Design the long wall of a shallow wooden box in which a puzzle tray stands. The player must be able to lift the tray straight out with a finger on each side.

Heights are from the top of the box's base panel, lengths from mid-length.

1. The base panel is 154 mm long and 129 mm wide. The wall stands along its long edge, flush outside.
2. End walls 116 mm long fit between the two long walls, with inner faces at 70.5 mm each way.
3. The tray is 114.6 mm wide, and its rim is 26.5 mm up, level with the wall's. Its side is upright from 12 mm up and slopes inward below that.
4. A fingertip is 16 to 18 mm wide.
5. A thumb presses down on the rim with 100 N.
6. Children handle it, so no sharp outer edges.
7. Quantity: 20,000 a year.

Most of this wall is settled by its neighbours: 154 mm long, 26.5 mm high, and (129 - 116) / 2 = 6.5 mm thick. What is left is how the fingers reach the tray.

I cut a curved notch in the rim at mid-length, so that finger and thumb pull evenly. It is 36 mm long before its corners are rounded, room for a fingertip or two. It goes 10.5 mm down, to 16 mm above the panel. That bares only the upright part of the tray's side and stops 4 mm above the slope. A finger would hold even better on the slope, which leans in beneath it, but a squeeze of a few newtons on the upright part lifts the tray, and the shallower notch leaves more wood. The 16 mm of wood below stands directly on the panel, so the thumb's load only compresses it.

The notch is a single arc of about 21 mm radius, which any ordinary router cutter can follow. The outer edges, the notch's included, are rounded to 1 mm. The bottom edge stays square for the glue.

The wall is acacia, crosscut from a planed strip with the grain lengthwise, then routed.

CAD program (FreeCAD, mm):

```python
"""Cover side wall."""

import FreeCAD as App
import Part
from FreeCAD import Vector

CELL = 25
ROWS = 5
PLAY = 1.6  # total play of the puzzle's pieces along the tray
FIELD_L = ROWS * CELL + PLAY
WALL = 6.5
HEIGHT = 32.5
PANEL_T = 6
TRAY_L = FIELD_L + 2 * WALL
NEST_GAP = 0.7
INNER_L = TRAY_L + 2 * NEST_GAP
COVER_L = INNER_L + 2 * WALL
WALL_H = HEIGHT - PANEL_T
EDGE_R = 1
NOTCH_L, NOTCH_H = 36, 10.5
TOL = 1e-5

y = -WALL / 2

# finger notch
notch = Part.Arc(
    Vector(-NOTCH_L / 2, y, WALL_H),
    Vector(0, y, WALL_H - NOTCH_H),
    Vector(NOTCH_L / 2, y, WALL_H),
).toShape()

outline = Part.makePolygon([
    Vector(NOTCH_L / 2, y, WALL_H),
    Vector(COVER_L / 2, y, WALL_H),
    Vector(COVER_L / 2, y, 0),
    Vector(-COVER_L / 2, y, 0),
    Vector(-COVER_L / 2, y, WALL_H),
    Vector(-NOTCH_L / 2, y, WALL_H),
])

profile = Part.Face(Part.Wire(outline.Edges + [notch]))
wall = profile.extrude(Vector(0, WALL, 0))

# outer face's edges except the bottom one, and the top corners
edges = []
for edge in wall.Edges:
    center = edge.CenterOfMass
    outer = abs(center.y - y) < TOL and center.z > TOL
    top_corner = abs(center.y) < TOL and abs(center.z - WALL_H) < TOL
    if outer or top_corner:
        edges.append(edge)

result = wall.makeFillet(EDGE_R, edges)
Part.show(result)
```
